- Shows and sets the alarm time on a 90 mm clock dial. The owner turns it with a finger.
- Datum: dial centre; heights from the dial's face, forward positive.
- It fixes to a brass pipe, 7.03 mm outside, that ends at −0.1 and has a flange at −2.5. The holes through dial and mask are 8.2 mm or more.
- A spring washer, 8.2 × 9.5 mm, works at 0.5 high between dial and hand. It presses with 10 N, and the friction is about 20 N mm.
- The hour hand's 6.4 mm collet turns inside from 0.5 forward, and that hand's back is at 1.95.
- Hour marks lie from 32.75 to 40.25 mm out, and the minute track from 41 to 44.
- It must not be mistaken for the hour hand, which is 34 mm long with a ring.
- One a clock, 60 a year.

Hand and collet are one piece, so there is no joint between them for the finger to work loose. The collet is 8.1 mm outside, to turn in the 8.2 mm hole, and bored 7 mm for a press fit on the pipe. It reaches 3 mm behind the hand and stands on the flange, which fixes the washer's 0.5 mm gap without any setting.

The blade is 0.8 mm thick, so its front is at 1.3 and 0.65 mm remains to the hour hand. In the bore, the hour hand's collet has 0.3 mm all round.

At 43 mm it reaches into the minute track, well past the hour hand. It has a plain tapering blade and a forked tail instead of a ring. The boss is 9.5 mm, to cover the washer.

C45 steel, milled in one, reamed and blackened to show against the dial.

The part in FreeCAD (millimetres):

```python
"""Alarm hand, drawn face down: z = 0 is its front, 1.3 before the dial's face, and z runs backward.

The constants ending in _Z, and DIAL_FACE, are heights forward from the movement's front plate."""

import FreeCAD as App
import Part
from FreeCAD import Vector

WAVE = 0.5  # a wave washer's working height
MASK_Z = 18.2
MASK_T = 1.5
DIAL_T = 1
HAND_T = 0.8
DIAL_FACE = MASK_Z + MASK_T + DIAL_T
ALARM_HAND_Z = DIAL_FACE + WAVE
ALARM_D = 7
ALARM_COLLET = 8.1

length = 43
boss = 9.5
bore = ALARM_D
collet = (ALARM_COLLET, ALARM_HAND_Z + HAND_T - MASK_Z)


def plate(points):
    wire = Part.makePolygon([Vector(x, y, 0) for x, y in points + points[:1]])
    return Part.Face(wire).extrude(Vector(0, 0, HAND_T))


def upright_edges(shape, points):
    middles = [Vector(x, y, HAND_T / 2) for x, y in points]
    return [e for e in shape.Edges if any((e.CenterOfMass - m).Length < 0.001 for m in middles)]


pointer = plate(
    [(-0.75, 0), (0.75, 0), (0.55, 0.8 * length), (0.2, length), (-0.2, length), (-0.55, 0.8 * length)]
)

tail = plate([(0.7, 0), (-0.7, 0), (-0.7, -11), (-2.9, -15), (0, -13.2), (2.9, -15), (0.7, -11)])
tail = tail.makeFillet(6, upright_edges(tail, [(-0.7, -11), (0.7, -11)]))
tail = tail.makeFillet(2, upright_edges(tail, [(0, -13.2)]))

result = (
    Part.makeCylinder(boss / 2, HAND_T)
    .multiFuse([pointer, tail, Part.makeCylinder(collet[0] / 2, collet[1])])
    .cut(Part.makeCylinder(bore / 2, collet[1]))
    .removeSplitter()
)
Part.show(result)
```
